Three planet gears share the load in a large leg joint; design one. It meshes with an 18-tooth sun inside and a fixed 144-tooth ring outside, both module 0.5 with 20° pressure angle. The sun's profile shift is +0.2, and the centre distance is 20.25 mm. Each mesh needs 0.06 mm of backlash.

The gear runs on a drawn-cup needle bearing, 4 × 8 × 8 mm, which takes its final size from its seat: 7.984 to 7.993 mm. Between the carrier's faces there are 9 mm, less a hardened washer of 10 × 0.3 mm on each side.

At peak torque each mesh puts 329 N on a tooth, in either direction, and the pin takes 658 N. The gear turns at up to 550 rpm on its pin, in grease. The leg swings fast, so mass counts. 3,000 a year.

The ring's 144 teeth and the sun's 18 leave (144 − 18)/2 = 63 for the planet. Its profile shift is −0.2, to match the sun's at the given centre distance, and the tips are 32.3 mm across.

Teeth this small, loaded both ways, need a hard skin over a tough core. I take 16MnCr5: turned, hobbed, case-hardened, then ground. Bore grinding comes after hardening, because the needle cup copies the seat's size. The bore is 7.984 mm, the lower limit.

At 8.2 mm wide, the gear has 0.2 mm of end play between its washers.

Six 6.5 mm holes on a 19.5 mm circle take out 6 × 33.2 × 8.2 mm³, about 13 g. They leave a 2 mm rim under the tooth roots, 1.8 times the tooth's height, and 2.5 mm round the bearing. They also lie outside the washers, which keep their full face.

The part in CadQuery (millimetres):

```python
"""Planet C."""

from math import acos, cos, degrees, pi, radians, sin, tan
import cadquery as cq

LEAD_IN = 0.3  # chamfer on seats and spigots
BREAK = 0.2  # chamfer on small edges
CUP_FIT = 0.016
PRESSURE_ANGLE = 20
SHIFT = 0.2  # outward on the sun, inward on the planets and the ring
PLANET_W = 8.2
NEEDLE = (4, 8, 8)  # HK0408
PLANET_BORE = NEEDLE[1] - CUP_FIT  # the lower limit of 8 N6
MODULE, PLANET_TEETH, BACKLASH = 0.5, 63, 0.06
PLANET_HOLES = (6, 6.5, 19.5)
PLANET_D = MODULE * (PLANET_TEETH + 2 - 2 * SHIFT)
ROOT_D = MODULE * (PLANET_TEETH - 2.5 - 2 * SHIFT)


def polar(r, angle):
    return r * cos(radians(angle)), r * sin(radians(angle))


def tooth_flank(module, teeth, shift, inner_d, outer_d, thinner, steps=2):
    """An involute flank from the root outward, as (radius, half the tooth's angle)."""
    alpha = radians(PRESSURE_ANGLE)
    base = module * teeth / 2 * cos(alpha)
    half = (pi / 2 + 2 * shift * tan(alpha) - thinner / module) / teeth + tan(alpha) - alpha
    radii = [(inner_d + (outer_d - inner_d) * k / steps) / 2 for k in range(steps + 1)]
    return [(r, degrees(half - tan(acos(base / r)) + acos(base / r))) for r in radii]


def toothed(teeth, flank):
    """A wheel's outline, with a tooth on +x."""
    (root, root_half), (mid, mid_half), (tip, tip_half) = flank
    step = 360 / teeth
    outline = cq.Workplane("XY").moveTo(*polar(root, -root_half))
    for k in range(teeth):
        a = k * step
        outline = (
            outline
            .threePointArc(polar(mid, a - mid_half), polar(tip, a - tip_half))
            .threePointArc(polar(tip, a), polar(tip, a + tip_half))
            .threePointArc(polar(mid, a + mid_half), polar(root, a + root_half))
            .threePointArc(polar(root, a + step / 2), polar(root, a + step - root_half))
        )
    return outline.close()


flank = tooth_flank(MODULE, PLANET_TEETH, -SHIFT, ROOT_D, PLANET_D + 0.04, BACKLASH / 2)
wheel = toothed(PLANET_TEETH, flank).extrude(-PLANET_W)

# the large planets are drilled for lightness
count, d, pcd = PLANET_HOLES
planet = (
    cq.Workplane("XY")
    .circle(PLANET_D / 2)
    .circle(PLANET_BORE / 2)
    .extrude(-PLANET_W)
    .edges("%CIRCLE").edges(cq.selectors.RadiusNthSelector(0)).chamfer(LEAD_IN)
    .edges("%CIRCLE").edges(cq.selectors.RadiusNthSelector(-1)).chamfer(BREAK)
    .faces(">Z").workplane(origin=(0, 0, 0))
    .polarArray(pcd / 2, 0, 360, count)
    .hole(d)
    .intersect(wheel)
)

result = planet
```
